A lead screw sets the cutting height of a robot mower, and a small gearmotor beside it turns it. I need the gear on the screw; it must turn at half the motor's speed.

The pinion is PA6, with 18 teeth of module 1, 20° pressure angle, 27 mm from the screw's axis. It gives up to 0.08 N m at 192 rpm, for 20 s at a time, a few times a week. The screw ends in a 5 mm journal with a flat 2 mm from its centre. The flat starts at a step, on which your gear rests, and a retaining clip sits 7.1 mm above that step. The pinion has a flange that reaches under your gear, 0.3 mm below the step. It runs dry, inside the sealed chassis. 30,000 a year, and it should be quiet.

Half the speed of an 18-tooth pinion means 36 teeth, and (18 + 36) / 2 = 27 mm fits the given distance. I mould it in acetal, which runs quietly and without grease on a PA6 pinion.

The load is small: 0.08 N m at 9 mm radius is 9 N on the teeth. The bore decides more. It has a flat like the journal's, and 0.16 N m presses on half of that flat with about 20 MPa over 7 mm of length. So the hub keeps the full 7 mm, which leaves 0.1 mm under the clip.

Between hub and rim the gear is hollowed from above to a 3 mm web, so that it cools evenly and the teeth stay round. The underside is flat and passes over the pinion's flange. The teeth are thinned by 0.08 mm for backlash.

The model, in build123d:

```python
"""Screw gear, on the z axis. Heights count from the ground under the mower; the journal's step, on which the gear rests, is at z = 201."""

import math
from build123d import *

def tan(degrees):
    return math.tan(math.radians(degrees))


def polar(radius, degrees):
    return radius * math.cos(math.radians(degrees)), radius * math.sin(math.radians(degrees))


def rect(u0, u1, v0, v1, r=0):
    return [(u0, v0, r), (u1, v0, r), (u1, v1, r), (u0, v1, r)]


WALL = 3
JOURNAL_D = 5
JOURNAL_FLAT = 2
MODULE = 1
GEAR_TEETH = 36
GEAR_Z = 201
GEAR_W = 7
SIDE = Plane.XZ  # u = x, v = z, height = -y
SUB = Mode.SUBTRACT


def bends_of(corners):
    """Each corner's place, the directions into and out of it, and its angle."""
    spots = [Vector(*c[:2]) for c in corners]
    ways = [(b - a).normalized() for a, b in zip(spots, spots[1:] + spots[:1])]
    return [(spot, a, b, math.atan2(a.cross(b).Z, a.dot(b))) for spot, a, b in zip(spots, ways[-1:] + ways, ways)]


def set_in(corners, inset):
    """The corners of an outline that is set in all round."""
    bends = bends_of(corners)
    hand = math.copysign(1, sum(turn for *_, turn in bends))
    radii = [max(c[2] - inset * hand * math.copysign(1, turn), 0.4) if len(c) > 2 and c[2] else 0 for c, (*_, turn) in zip(corners, bends)]
    return [(*tuple(spot + Vector(0, 0, hand).cross(a + b) * (inset / (1 + a.dot(b))))[:2], r) for (spot, a, b, _), r in zip(bends, radii)]


def outline(corners, height=0, inset=0, plane=Plane.XY):
    """A sketch of straight lines and tangent arcs."""
    corners, runs = set_in(corners, inset), []
    for (*_, r), (spot, a, b, turn) in zip(corners, bends_of(corners)):
        tip, leg = spot + Vector(0, 0, height), r * abs(math.tan(turn / 2))
        runs.append([tip - a * leg, tip + (b - a).normalized() * r * (1 / math.cos(turn / 2) - 1), tip + b * leg] if r else [tip])
    edges = []
    for run, following in zip(runs, runs[1:] + runs[:1]):
        if len(run) > 1:
            edges.append(Edge.make_three_point_arc(*map(plane.from_local_coords, run)))
        edges.append(Edge.make_line(plane.from_local_coords(run[-1]), plane.from_local_coords(following[0])))
    return Face(Wire(edges))


def ruled(*sketches):
    return Solid.make_loft([s.outer_wire() for s in sketches], ruled=True)


def prism(corners, start, end, draft=0, inset=0, plane=Plane.XY):
    """An outline drawn out from start to end, narrowing on the way by the draft."""
    if not draft:
        return Solid.extrude(outline(corners, start, inset, plane), plane.z_dir * (end - start))
    return ruled(outline(corners, start, inset, plane), outline(corners, end, inset + abs(end - start) * tan(draft), plane))


def peg(at, d, start, end, draft=0, plane=Plane.XY):
    """A round boss or hole of diameter d at start, narrowing toward end by the draft."""
    base = Plane(plane.from_local_coords((*at, start)), x_dir=plane.x_dir, z_dir=plane.z_dir * math.copysign(1, end - start))
    length = abs(end - start)
    return Solid.make_cone(d / 2, d / 2 - length * tan(draft), length, base) if draft else Solid.make_cylinder(d / 2, length, base)


def section(corners):
    """The half section (radius, z) of a round piece."""
    return outline(corners, plane=SIDE)


def flatted(at, d, flat, start, end):
    """A round shaft or hole with a flat toward +x, so far from its axis."""
    return peg(at, d, start, end) - prism(moved(rect(flat, d, -d, d), *at), start, end)


def slab(sketch, amount):
    return Solid.extrude(sketch, Vector(0, 0, amount))


def moved(corners, du, dv):
    return [(c[0] + du, c[1] + dv, *c[2:]) for c in corners]


def gear_sketch(teeth, z):
    """Involute teeth of 20 degrees, thinned by 0.08 for backlash."""
    pitch = MODULE * teeth / 2
    base, tip, root = pitch * math.cos(math.radians(20)), pitch + MODULE, pitch - 1.25 * MODULE
    involute = lambda r: math.degrees(math.tan(a := math.acos(min(base / r, 1))) - a)
    half = lambda r: math.degrees((math.pi * MODULE / 2 - 0.08) / (2 * pitch)) + involute(pitch) - involute(r)
    spot = lambda r, a: (*polar(r, a), z)
    radii, edges = (max(base, root), (max(base, root) + tip) / 2 - 0.15, tip), []
    for k in range(teeth):
        a = 360 / teeth * k
        rising, falling = [spot(r, a - half(r)) for r in radii], [spot(r, a + half(r)) for r in reversed(radii)]
        gap = [falling[-1], *([spot(root, a + half(root)), spot(root, a + 360 / teeth - half(root))] if base > root else []), spot(radii[0], a + 360 / teeth - half(radii[0]))]
        edges += [Edge.make_three_point_arc(*rising), Edge.make_line(rising[-1], falling[0]), Edge.make_three_point_arc(*falling), *map(Edge.make_line, gap, gap[1:])]
    return Face(Wire(edges))


with BuildPart() as gear:
    add(slab(gear_sketch(GEAR_TEETH, GEAR_Z), GEAR_W))
    revolve(section([(5, GEAR_Z + GEAR_W), (5.2, GEAR_Z + WALL), (14.3, GEAR_Z + WALL), (14.5, GEAR_Z + GEAR_W)]), Axis.Z, mode=SUB)
    add(flatted((0, 0), JOURNAL_D + 0.06, JOURNAL_FLAT + 0.03, GEAR_Z, GEAR_Z + GEAR_W), mode=SUB)

result = gear.part
```
